- Inside a box that cleans steel shot with a draught, this part divides the shot hopper from the dust outlet. Shot must stay in front of it while dusty air passes over the top.
- Heights count from the machine's base, distances from the work wall.
- It stands on the upper edge of the hopper's rear panel, at height 697 and distance 478.
- The box's side walls are 384 mm apart, the roof's underside is at height 793.
- A square bar crosses just behind, its lower front edge at height 778 and distance 482.
- The air way over the part needs at least 6,000 mm². Within that, the part should be as high as is sensible.
- Air carries dust and a few stray grains. 10 are built a year.

The narrowest point for the air isn't under the roof but at the bar, whose lower edge hangs 15 mm below it and only 2 mm behind the baffle. Height is therefore set from the bar.

With the top at 758 the gap is about 20 mm, and 384 × 20 = 7,700 mm². That leaves a quarter in reserve over the 6,000 mm² asked, and still puts a 61 mm wall between shot and outlet.

The part is a plain rectangle, 384 by 61 mm, laser-cut from 2 mm mild steel S235. It fills the width between the side walls, so it is welded at both ends and along its foot. Held on three edges, it needs no stiffening fold. Only stray grains reach it, so it has no wear lining. It is painted after welding.

The part in CadQuery (millimetres):

```python
"""Baffle, drawn lying flat: y is the height above the machine's base, and z counts from the front face, away from the work wall."""

import cadquery as cq

SHEET = 2
SEPARATOR = 192
SHOULDER_Z = 697
BAFFLE_TOP = 758


result = (
    cq.Workplane("XY")
    .center(0, (SHOULDER_Z + BAFFLE_TOP) / 2)
    .rect(2 * SEPARATOR, BAFFLE_TOP - SHOULDER_Z)
    .extrude(SHEET)
)
```
